The electronics of a greenhouse vehicle need a back wall that keeps damp and dirt out; we make 40 vehicles a year. Heights count from the tops of two frame rails, 40 mm wide, with inner faces 350 mm apart. The steel side skins are 777 mm apart inside, and a rim at the sides has its underside at 151 mm. From 209.5 mm each side of the middle out to the skins, sheet wheel wells with their roofs at 37 mm are welded to the wall's front and shut the room from below. In front of the wall a gasket 15 mm wide crosses between the rails at height 0, starting 4 mm from the wall, and needs a seat. On top, behind the wall, lies a foam strip 17 mm wide that lets air out. Two snap-in cable entries need 63 mm holes at height 79, 225 mm each side of the middle, and two grommets need 14 mm holes at height 107, 96 and 167.5 mm right of the middle. Entries and grommets are made for a 1.5 mm wall.

The cable fittings snap behind a 1.5 mm wall, which settles the sheet. In DC01 it is laser-cut with all four holes, folded twice and welded to the skins.

Both folds make seats. The top lip runs 20 mm back and carries the 17 mm foam strip. The foot runs 20 mm forward, and its upper face is level with the rails' tops, so the gasket crosses from rail to foot without a step. The same two lips stiffen a thin wall 777 mm long.

The foot can exist only between the rails. Its ends are cut 0.5 mm short of each rail, and from there outward the wall's lower edge stands 1.5 mm above the rail tops, so that the piece drops in from above. The top lip meets the rim's underside at 151 mm.

The sheet alone does not keep dirt out at the rails. Over each rail it leaves a slot 1.5 mm high and 35 mm long from the foot's end to the wheel well, and the rail's rounded corner, of 4 mm radius, leaves a groove 4.5 mm wide beside the foot, under the gasket. So both are filled with polyurethane sealant after painting. In the groove it is wiped flush with the rail's top, so that the gasket lies flat. In the slot it runs on across the end of the well's sheet, and is wiped flush with the wall's front, clear of the gasket. It cures for a day before the gasket is laid.

The model, in FreeCAD:

```python
"""Bulkhead. The back wall of the electronics' room; between the rails its foot lies under the plate's gasket.
z = 0 is the ground, 185 below the rails' tops; the front is -x, the right side +y."""

import FreeCAD as App
import Part
from FreeCAD import Vector

BODY_L = 1380
BODY_W = 780
DECK_Z, DECK_T = 360, 2
SKIRT_T = 1.5
STEP_Z = 143
END_X, SIDE_Y = BODY_L / 2, BODY_W / 2
INNER_Y = SIDE_Y - SKIRT_T
UNDER_DECK = DECK_Z - DECK_T
SHEET_T = 2  # end floors, rims, trays and small brackets
BUFFER_H = 20
FRONT_RIM_Z = UNDER_DECK - BUFFER_H
TUBE = 40
FRAME_LOW = STEP_Z + SHEET_T
FRAME_TOP = FRAME_LOW + TUBE
RAIL_Y = 195
RAIL_IN = RAIL_Y - TUBE / 2
LEAD_HOLE = 14
BULKHEAD_X, BULKHEAD_TOP, BULKHEAD_LIP = -218, FRONT_RIM_Z - SHEET_T, 20
ENTRY_Y, ENTRY_Z, ENTRY_HOLE = 225, 264, 63
POLE_LEAD_Z = 292
POLE_LEAD_YS = {"plus": 167.5, "minus": 96}
SIDES = (-1, 1)
X = Vector(1, 0, 0)


def holes(places, diameter, depth):
    """Cylinders along +x that start 1 before their places and end 1 past the depth."""
    return [Part.makeCylinder(diameter / 2, depth + 2, place - X, X) for place in places]


def block(x0, x1, y0, y1, z0, z1):
    corner = Vector(min(x0, x1), min(y0, y1), min(z0, z1))
    return Part.makeBox(abs(x1 - x0), abs(y1 - y0), abs(z1 - z0), corner)


def outline(*corners):
    """A face at y = 0 through corners (x, z), or (x, z, radius) where they are rounded; the last one is square."""
    points = [Vector(c[0], 0, c[1]) for c in corners]
    edges, last = [], points[-1]
    for i, corner in enumerate(corners):
        point = points[i]
        if len(corner) == 2:
            edges.append(Part.LineSegment(last, point).toShape())
            last = point
            continue
        radius = corner[2]
        back = (points[i - 1] - point).normalize()
        ahead = (points[i + 1] - point).normalize()
        start, end = point + back * radius, point + ahead * radius
        centre = point + (back + ahead) * radius
        middle = centre + (point - centre).normalize() * radius
        edges.append(Part.LineSegment(last, start).toShape())
        edges.append(Part.Arc(start, middle, end).toShape())
        last = end
    return Part.Face(Part.Wire(edges))


ENTRIES = [Vector(BULKHEAD_X, s * ENTRY_Y, ENTRY_Z) for s in SIDES]
POLE_LEAD_HOLES = [Vector(BULKHEAD_X, y, POLE_LEAD_Z) for y in POLE_LEAD_YS.values()]

# the section of the bent sheet; the inside radius is one thickness
section = outline(
    (BULKHEAD_X + BULKHEAD_LIP, BULKHEAD_TOP),
    (BULKHEAD_X, BULKHEAD_TOP, 2 * SKIRT_T),
    (BULKHEAD_X, FRAME_TOP, SKIRT_T),
    (BULKHEAD_X - BULKHEAD_LIP, FRAME_TOP),
    (BULKHEAD_X - BULKHEAD_LIP, FRAME_TOP - SKIRT_T),
    (BULKHEAD_X + SKIRT_T, FRAME_TOP - SKIRT_T, 2 * SKIRT_T),
    (BULKHEAD_X + SKIRT_T, BULKHEAD_TOP - SKIRT_T, SKIRT_T),
    (BULKHEAD_X + BULKHEAD_LIP, BULKHEAD_TOP - SKIRT_T),
)
section.translate(Vector(0, -INNER_Y, 0))
bulkhead = section.extrude(Vector(0, 2 * INNER_Y, 0))
for side in SIDES:  # clears the rails; sealant fills the slot and groove that stay open there
    bulkhead = bulkhead.cut(block(-END_X, 0, side * (RAIL_IN - 0.5), side * SIDE_Y, 0, FRAME_TOP + SKIRT_T))
for hole in holes(ENTRIES, ENTRY_HOLE, SKIRT_T) + holes(POLE_LEAD_HOLES, LEAD_HOLE, SKIRT_T):
    bulkhead = bulkhead.cut(hole)

result = bulkhead.removeSplitter()
Part.show(result)
```
